This is the back plate of a linear motor's magnet track, which comes in two equal segments laid end to end on an aluminium beam. Each segment carries 28 magnets, 16 mm wide, 28 mm long and 5 mm thick (remanence 1.3 T), at 21 mm pitch with alternate poles, and the pitch must run on across the joint. The gap above the magnets to the coil's iron is 1.3 mm, of which 1 mm is running clearance. From the segment's middle, the beam has M4 threads at 42 mm pitch, fourteen in each of two rows at y ±20, and two 4 mm pins at x ±252, y -20. The beam's recess is 75 mm wide. Dry hall, 60 a year.

The plate has to carry flux from each magnet to its neighbours, so it must be magnetic steel; S235 is cheap and good enough. A magnet gives about 1.3 × 5 / (5 + 1.3) = 1.03 T. Half its 16 mm width turns each way, so a 5.7 mm plate sees 8 × 1.03 / 5.7 = 1.45 T, short of saturation.

I saw it from 50 mm bright flat bar and drill it. Its thickness and flatness feed straight into the 1 mm running clearance, so both faces are ground. Then it is plated against rust.

Twenty-eight pitches are 588 mm. I make the plate 587.4 mm, so two segments never touch before their pins have set the pitch. The pin holes are 4.2 mm and lie along one edge only: turned end for end, the plate won't seat, and the poles can't meet wrongly. Screw holes are 4.5 mm, outside the magnets.

The part in OpenSCAD (millimetres):

```openscad
// X yoke.

$fn = 96;
eps = 0.01;

CLEARANCE = 4.5;
PIN_FREE = 4.2;
POLE = 21;
YOKE_T = 5.7;
TRACK_W = 50;
TRACK_ROWS = 40;
TRACK_POLES = 28;
SEGMENT_L = TRACK_POLES * POLE - 0.6;

function row(count, pitch) = [for (k = [0 : count - 1]) (k - (count - 1) / 2) * pitch];

module drilled(d) {
    translate([0, 0, -eps])
        cylinder(d = d, h = YOKE_T + 2 * eps);
}

module track_holes() {
    for (x = row(TRACK_POLES / 2, 2 * POLE), y = row(2, TRACK_ROWS))
        translate([x, y, 0])
            drilled(CLEARANCE);
}

// Two pins along one edge of each segment, so that it seats only one way round.
module track_pins() {
    for (x = row(2, (TRACK_POLES - 4) * POLE))
        translate([x, -TRACK_ROWS / 2, 0])
            drilled(PIN_FREE);
}

module yoke() {
    difference() {
        translate([-SEGMENT_L / 2, -TRACK_W / 2, 0])
            cube([SEGMENT_L, TRACK_W, YOKE_T]);
        track_holes();
        track_pins();
    }
}

yoke();
```
